- Closes the service opening over a ribbon connector in the roof of a hand-worn aid.
- Datum: centre of the opening, on the roof's outer face.
- Opening: 16.6 × 8.2 mm with round ends, through a roof 1.2 mm thick.
- A notch in the roof, 5 mm wide and 0.4 mm deep, starts 4.5 mm from the centre on one long side, for a fingernail.
- The ribbon passes below; stay within 5 mm of the outer face.
- It must come off without tools and go back many times. It carries no load beyond a knock.
- Sweat and splashes; 100 a year.

A lid that a fingernail lifts needs clips that give way, and they must fit in 5 mm of depth. Clips standing straight down would be too short to bend, so these two lie along the opening. Each is 10.5 mm long, 1.6 mm thick and 3.5 mm high, and joined at one end only. A gap of 0.5 mm frees it from the plate.

The barbs overlap the opening's edge by 0.4 mm a side. Bending a clip that far strains its root by 1.5 × 1.6 × 0.4 / 9.5² = 1.1 %, which PA12 takes repeatedly. Their faces slope at 45 degrees, so a pull on the lid opens them. It is sintered flat, so the clips bend along the layers.

The plate is 19 × 10.6 × 0.9 mm and laps the roof by 1.2 mm all round. The fingernail notch reaches under that lap. A spigot at each end, 0.3 mm clear a side, locates the lid. Lid and roof are both sintered, and each can stray by about 0.2 mm: with 0.1 mm a side the spigots could come out 0.2 mm larger than the opening and jam, but their outline of 16 × 7.6 mm stays at least 0.2 mm smaller. The clips' outer faces lie 3 mm from the middle, which keeps their root corners within that outline; at 3.2 mm the corners would clear the opening's round end by only 0.16 mm.

The part in FreeCAD (millimetres):

```python
"""Hatch. Black lid over the ribbon socket. Its two clips hold by faces at 45 degrees, so a fingernail lifts it."""

import FreeCAD as App
import Part
from FreeCAD import Vector

WALL = 1.2
SLIDE = 0.3  # a side, as lid and roof are both sintered
HATCH = (19, 10.6)
HATCH_LAP = 1.2
HATCH_T = 0.9
CLIP_SPAN, CLIP_Y, CLIP_T, CLIP_H, BARB_W, BARB = (-6.5, 4), 3, 1.6, 3.5, 2, 0.4  # CLIP_Y keeps the clips' root corners within the spigots' outline


def slot(length, width, z, height):
    """A solid with round ends, centred on the z axis, from z upwards."""
    r = width / 2
    a = length / 2 - r
    outline = Part.Wire([
        Part.LineSegment(Vector(-a, -r, z), Vector(a, -r, z)).toShape(),
        Part.Arc(Vector(a, -r, z), Vector(a + r, 0, z), Vector(a, r, z)).toShape(),
        Part.LineSegment(Vector(a, r, z), Vector(-a, r, z)).toShape(),
        Part.Arc(Vector(-a, r, z), Vector(-a - r, 0, z), Vector(-a, -r, z)).toShape(),
    ])
    return Part.Face(outline).extrude(Vector(0, 0, height))


def block(x, y, z):
    """A box between pairs of coordinates."""
    return Part.makeBox(abs(x[1] - x[0]), abs(y[1] - y[0]), abs(z[1] - z[0]), Vector(min(x), min(y), min(z)))


length, width = HATCH[0] - 2 * HATCH_LAP - 2 * SLIDE, HATCH[1] - 2 * HATCH_LAP - 2 * SLIDE
root, tip = CLIP_SPAN
edge, foot = HATCH[1] / 2 - HATCH_LAP, -0.5 - CLIP_H

lid = slot(*HATCH, 0, HATCH_T)
lid = lid.makeFillet(0.5, [e for e in lid.Edges if e.CenterOfMass.z > HATCH_T - 0.01])

parts = []
# a spigot at each end; the deeper one carries the clips, which are free along their length
for span, depth in (((-length, root), foot), ((tip + 1, length), -WALL)):
    parts.append(slot(length, width, depth, -depth).common(block(span, (-width, width), (foot, 0))))
for side in (-1, 1):
    parts.append(block(CLIP_SPAN, (side * (CLIP_Y - CLIP_T), side * CLIP_Y), (foot, -0.5)))
    barb = [(CLIP_Y, -0.5), (edge - WALL + 0.5, -0.5), (edge + BARB, -WALL - BARB), (edge + BARB, -WALL - BARB - 0.3), (CLIP_Y, foot)]
    outline = Part.makePolygon([Vector(tip, side * y, z) for y, z in barb + barb[:1]])
    parts.append(Part.Face(outline).extrude(Vector(-BARB_W, 0, 0)))

result = lid.multiFuse(parts).removeSplitter()
Part.show(result)
```
